Equipment bays hang under a container carrier, and this cross beam stiffens their floor. It lies under a floor plate whose underside is 340 mm above ground, between two side plates 2,792 mm apart, with nothing allowed below 240 mm. The bay hangs from posts 450 mm to each side of the centreline, 120 mm wide along the vehicle, and outboard of them batteries load the worst beam with 2 kN·m at rest, three times that in shocks; spray and salt reach it, and the yearly need is 660.

Outboard of the hanging posts the beam is a cantilever on both sides. A closed section suits it: it resists bending and twist, and the side plates shut its ends against spray.

I take S355 hollow section 120 x 80 x 8 mm, laid flat. The 120 mm width matches the posts above, so their walls stand over the beam's walls. The 80 mm height ends 260 mm above ground, 20 mm inside the limit.

With a section modulus of about 65,000 mm³, the shock load of 6 kN·m gives 92 MPa.

The only operation is a square saw cut at each end, to 2,792 mm. There are no holes, because the equipment bolts go into the floor plate. The beam is welded to the floor and the side plates and painted with them.

The model, in CadQuery:

```python
"""Floor beam: x across the vehicle, y along it, z up; the origin is the beam's middle, 300 mm above ground."""

import cadquery as cq

BODY_HALF = 1400
SKIN_T = 3
SKIN_X = BODY_HALF - SKIN_T
POST_W = 120
BEAM_H = 80
TUBE_WALL = 8
TUBE_R = 16
FLOOR_HALF = SKIN_X - 1


def box_section(length, width, height, wall=TUBE_WALL, radius=TUBE_R):
    outer = cq.Workplane("XY").box(length, width, height).edges("|X").fillet(radius)
    inner = (
        cq.Workplane("XY")
        .box(length, width - 2 * wall, height - 2 * wall)
        .edges("|X")
        .fillet(radius - wall)
    )
    return outer.cut(inner)


result = box_section(2 * FLOOR_HALF, POST_W, BEAM_H)
```
